One short link of a robot arm: 370 mm from the elbow's axis to the forearm's pivot. 120 are needed yearly.

Datum is the elbow's axis and the face of its reducer's output. That output has a 130 mm face, eight M10 threads on a 100 mm circle, a 50 mm spigot and a 10 mm clocking pin 50 mm from the axis. It delivers up to 1200 N m.

The far end holds the forearm's pivot: an 80 mm seal at the datum face, then two 85 mm bearing cups between 11 and 47 mm from it, and a 112 mm cap at 54 mm with four M5 screws on 99 mm.

A parallel link, 32 mm thick and centred 28 mm from the datum face, closes on this part's upper edge at each end of the swing. It must meet a 100 × 28 × 16 mm rubber pad there, its face 63.5 mm above the centre line, 185 mm along. Two M5 screws 84 mm apart hold the pad. Expect 18 kN (estimate). Moving weight matters.

The bearings and their cap fix the eye at 54 mm deep, and I carry nearly that thickness along the whole link. It is sand cast in A356 and then bored, which keeps it light at a modest pattern cost.

The screws at the reducer settle the hub. At 1200 N m each must hold 1200 / 0.05 / 8 = 3 kN by friction. A 30 kN preload at 0.15 gives 4.5 kN. Bare heads would press at about 280 MPa on aluminium, so the holes are faced for hardened 20 mm washers, which halve that. Washer and head stand 12 mm high. A dish 9.5 mm deep, with the facing 3.5 mm deeper, keeps the heads 1 mm below the surface.

Between the ends a pocket 23 mm deep leaves a 27 mm web. Even alone, the web sees only about 17 MPa from the full torque. The stop bends it harder: 18 kN at mid-length gives 18 × 0.37 / 4 = 1.7 kN m. The pad's recess leaves the web 108 mm deep there, so alone it sees about 32 MPa, which A356 still bears.

The pad sits in a recess cut into the upper edge, with 9.5 mm of metal between its floor and the pocket.

CAD program (CadQuery, mm):

```python
"""Upper arm. x runs from the elbow's axis to the forearm's pivot, and the face of the reducer's output is at z = 1."""

import math
import cadquery as cq

UPPER_LENGTH = 370
DRAFT = 1.2
LEAD_IN = 0.8
EDGE_BREAK = 0.5


def link_outline(z, length, first, second, half_first, half_second, blend):
    """Two eyes of these radii and the shank between them, blended."""
    flat = round(first / 5)  # for the vise
    lean = math.atan2(half_first - half_second, length)
    sin, cos = math.sin(lean), math.cos(lean)

    def blend_ends(x, radius, side):
        """Where a blend leaves the eye round (x, 0), and where it meets the shank."""
        rise = half_first * cos - x * sin + blend
        along = side * math.sqrt((radius + blend) ** 2 - rise**2)
        u, v = along * cos + rise * sin, rise * cos - along * sin
        share = radius / (radius + blend)
        return (x + u * share, v * share), (x + u - blend * sin, v - blend * cos)

    (ax, ay), (bx, by) = blend_ends(flat, first, 1)
    (dx, dy), (cx, cy) = blend_ends(length - flat, second, -1)
    return (
        cq.Workplane("XY", origin=(0, 0, z))
        .moveTo(0, -first)
        .lineTo(flat, -first)
        .tangentArcPoint((ax, -ay), relative=False)
        .tangentArcPoint((bx, -by), relative=False)
        .lineTo(cx, -cy)
        .tangentArcPoint((dx, -dy), relative=False)
        .tangentArcPoint((length - flat, -second), relative=False)
        .lineTo(length, -second)
        .tangentArcPoint((length, second), relative=False)
        .lineTo(length - flat, second)
        .tangentArcPoint((dx, dy), relative=False)
        .tangentArcPoint((cx, cy), relative=False)
        .lineTo(bx, by)
        .tangentArcPoint((ax, ay), relative=False)
        .tangentArcPoint((flat, first), relative=False)
        .lineTo(0, first)
        .tangentArcPoint((0, -first), relative=False)
        .close()
    )


def boss(d, x, z, height):
    """A round face that stands on the casting, with its draft and its broken edge."""
    slope = math.tan(math.radians(DRAFT))
    return (
        cq.Workplane("XZ", origin=(x, 0, z))
        .polyline(
            [
                (0, 0),
                (d / 2, 0),
                (d / 2 - (height - EDGE_BREAK) * slope, height - EDGE_BREAK),
                (d / 2 - height * slope - EDGE_BREAK, height),
                (0, height),
            ]
        )
        .close()
        .revolve(360, (0, 0), (0, 1))
    )


PAD_LENGTH = 100
PAD_THICK = 16
PAD_FACE = 63.5
PAD_BACKING = 9.5

PIVOT_SEAL_D = 80
PIVOT_BEARING_D = 85
CAGE_ROOM = (82, 4)  # diameter and depth that the rollers and cage of a 32912 need beside the narrow face of its cup
CAP_D = 112
CAP_CIRCLE = 99

UPPER_FAR = 1
UPPER_NEAR = 55
UPPER_HUB, UPPER_EYE, UPPER_HALVES = 80, 59, (64, 58)
UPPER_SPLIT = (UPPER_FAR + UPPER_NEAR) / 2
UPPER_DISH = (126, UPPER_NEAR - 9.5)
CUP_END = UPPER_FAR + 11
LINK_MIDDLE = 29
STOP_TOP = 48
STOP_FLOOR = PAD_FACE - PAD_THICK
STOP_X = UPPER_LENGTH / 2

# The casting is the same on both sides of its split
face = UPPER_NEAR - 2
casting = (
    link_outline(UPPER_SPLIT, UPPER_LENGTH, UPPER_HUB, UPPER_EYE, *UPPER_HALVES, 80)
    .extrude(face - UPPER_SPLIT, taper=DRAFT)
    .faces(">Z")
    .edges()
    .fillet(2)
    .union(boss(2 * UPPER_HUB - 14, 0, face, 2))
    .union(boss(CAP_D, UPPER_LENGTH, face, 2))
    .mirror("XY", (0, 0, UPPER_SPLIT), union=True)
)

# Pocket in the far side of the shank
x0, x1 = UPPER_HUB + 6, UPPER_LENGTH - UPPER_EYE - 6
y0, y1 = -46, STOP_FLOOR - PAD_BACKING
pocket = (
    cq.Workplane("XY", origin=((x0 + x1) / 2, (y0 + y1) / 2, UPPER_FAR + 2))
    .placeSketch(cq.Sketch().rect(x1 - x0, y1 - y0).vertices().fillet(16).reset())
    .extrude(UPPER_SPLIT - UPPER_FAR - 4, taper=DRAFT)
    .faces(">Z")
    .edges()
    .fillet(6)
)

# Dish for the heads of the reducer's screws, rounded by 2 at its floor
lean = math.radians(DRAFT)
dish_top, dish_floor = UPPER_NEAR + 4, UPPER_DISH[1]
floor_r = UPPER_DISH[0] / 2 - (dish_top - dish_floor) * math.tan(lean)
setback = 2 * math.tan(math.pi / 4 - lean / 2)
dish = (
    cq.Workplane("XZ")
    .moveTo(0, dish_floor)
    .lineTo(floor_r - setback, dish_floor)
    .tangentArcPoint(
        (floor_r + setback * math.sin(lean), dish_floor + setback * math.cos(lean)),
        relative=False,
    )
    .lineTo(UPPER_DISH[0] / 2, dish_top)
    .lineTo(0, dish_top)
    .close()
    .revolve(360, (0, 0), (0, 1))
)

# The bearings' seat, the cage's room and the seal's seat
bearing_r, cage_r, seal_r = PIVOT_BEARING_D / 2, CAGE_ROOM[0] / 2, PIVOT_SEAL_D / 2
pivot_bore = (
    cq.Workplane("XZ", origin=(UPPER_LENGTH, 0, 0))
    .polyline(
        [
            (0, UPPER_FAR),
            (seal_r + LEAD_IN, UPPER_FAR),
            (seal_r, UPPER_FAR + LEAD_IN),
            (seal_r, CUP_END - CAGE_ROOM[1]),
            (cage_r, CUP_END - CAGE_ROOM[1]),
            (cage_r, CUP_END),
            (bearing_r, CUP_END),
            (bearing_r, UPPER_NEAR - LEAD_IN),
            (bearing_r + LEAD_IN, UPPER_NEAR),
            (0, UPPER_NEAR),
        ]
    )
    .close()
    .revolve(360, (0, 0), (0, 1))
)

# Seat for the spigot of the reducer's output, and the hole for its pin
spigot_seat = (
    cq.Workplane("XZ")
    .polyline(
        [
            (0, UPPER_FAR),
            (25 + LEAD_IN, UPPER_FAR),
            (25, UPPER_FAR + LEAD_IN),
            (25, UPPER_FAR + 6),
            (0, UPPER_FAR + 6),
        ]
    )
    .close()
    .revolve(360, (0, 0), (0, 1))
)
pin_hole = cq.Workplane("XY", origin=(-50, 0, UPPER_FAR)).circle(5).extrude(12)

# Two degrees past each end of its range, an eye of the link meets a pad in the arm's flank
stop_recess = (
    cq.Workplane("XY", origin=(STOP_X, (STOP_FLOOR + PAD_FACE + 22) / 2, UPPER_FAR))
    .rect(PAD_LENGTH + 22, PAD_THICK + 22)
    .extrude(STOP_TOP - UPPER_FAR)
    .edges("|Z")
    .fillet(10)
)

part = (
    casting.cut(pocket)
    .cut(dish)
    .cut(pivot_bore)
    .cut(spigot_seat)
    .cut(pin_hole)
    .cut(stop_recess)
)

# M10 screws into the reducer's output, on hardened washers (ISO 7089)
part = (
    part.copyWorkplane(cq.Workplane("XY", origin=(0, 0, UPPER_DISH[1])))
    .polarArray(50, 22.5, 360, 8)
    .cboreHole(11, 21, 3.5)
)

# M5 threads for the bearings' cap
part = (
    part.copyWorkplane(cq.Workplane("XY", origin=(UPPER_LENGTH, 0, UPPER_NEAR)))
    .polarArray(CAP_CIRCLE / 2, 45, 360, 4)
    .cboreHole(4.2, 5, 12, 14)
)

# M5 threads for the stop pad
part = (
    part.copyWorkplane(cq.Workplane("ZX", origin=(STOP_X, STOP_FLOOR, LINK_MIDDLE)))
    .pushPoints([(0, hand * (PAD_LENGTH / 2 - 8)) for hand in (1, -1)])
    .cboreHole(4.2, 5, 8.5, 10.5)
)

result = part
```
